Parts to be measured can stand directly on an instrument's granite base, in front of a low guide bar. A part that reaches back over the bar needs something to be pushed against.

- The stop stands in an M6 threaded insert, 15 mm across, flush with the granite; its thread is 16 mm deep.
- The insert's axis lies 9 mm behind the bar's rear face. The bar is 15 mm high, and the stop must not touch it.
- A second, slimmer stop with a 9 mm foot stands 19 mm to the right.
- Parts up to 4 kg are pushed against it by hand, with 50 N at its top.
- It must stand upright without adjustment.
- Steel parts knock against it, and bare hands touch it daily.
- One per instrument, 120 a year.

This is a round post with a stud, so it is turned from C45 bar. It is 15 mm in diameter: it covers the insert's face and stays 1.5 mm behind the bar. At 30 mm high it rises 15 mm above the bar. Below the chamfer at its top, 14.5 mm of that is left for a part to touch.

The M6 stud is 10 mm long. Its top 2 mm are turned down to 4.6 mm, below the thread's root. The thread therefore ends before the shoulder, and the post seats flat and upright on the insert.

That neck is the weakest section. If it took the whole push alone, the stress at its lower end would be 50 x 32 / (π x 4.6³ / 32) = 167 MPa, which C45 bears. Steel also resists dents from the parts better than aluminium would.

The top has a tapered cup 5 mm deep. Left sharp, both edges of the 1.5 mm rim round it can cut the hands that touch the post daily. Each therefore has a 0.5 mm chamfer, and 0.5 mm of the rim stays flat between them. The post is blackened and oiled against rust from hands. The black layer alone hardly protects it, so it is wiped with oil again whenever hands have rubbed it dry.

The part in build123d (millimetres):

```python
"""Stop post."""

from build123d import *

STOP_POST_H, STOP_CUP_Z, STOP_STUD_L, STOP_RELIEF_D, STOP_RELIEF_L = 30, 25, 10, 4.6, 2


def outline(points):
    """A sketch through corners (u, v) or (u, v, radius)."""
    with BuildSketch() as sketch:
        Polygon(*[point[:2] for point in points], align=None)
        for u, v, radius in [point for point in points if len(point) == 3]:
            fillet(sketch.vertices().sort_by_distance((u, v, 0))[0], radius)
    return sketch.sketch


def turned(profile, place=Location(), mode=Mode.ADD, angles=(0, 360)):
    """Revolves corners (radius, height) about the z axis of a place."""
    revolve(place * Rot(0, 0, angles[0]) * (Plane.XZ * outline(profile)), Axis.Z.located(place), angles[1] - angles[0], mode=mode)


def stud_end():
    """The profile of an M6 stud under z = 0, with its chamfer and relief."""
    return [(0, -STOP_STUD_L), (2.3, -STOP_STUD_L), (3, 0.7 - STOP_STUD_L), (3, -STOP_RELIEF_L), (STOP_RELIEF_D / 2, -STOP_RELIEF_L), (STOP_RELIEF_D / 2, 0)]


with BuildPart() as post:
    # Both edges of the rim are chamfered for bare hands
    turned(stud_end() + [(7.5, 0), (7.5, STOP_POST_H - 0.5), (7, STOP_POST_H), (6.5, STOP_POST_H), (5.85, STOP_POST_H - 0.5),
                         (4.5, STOP_CUP_Z), (0, STOP_CUP_Z)])

result = post.part
```
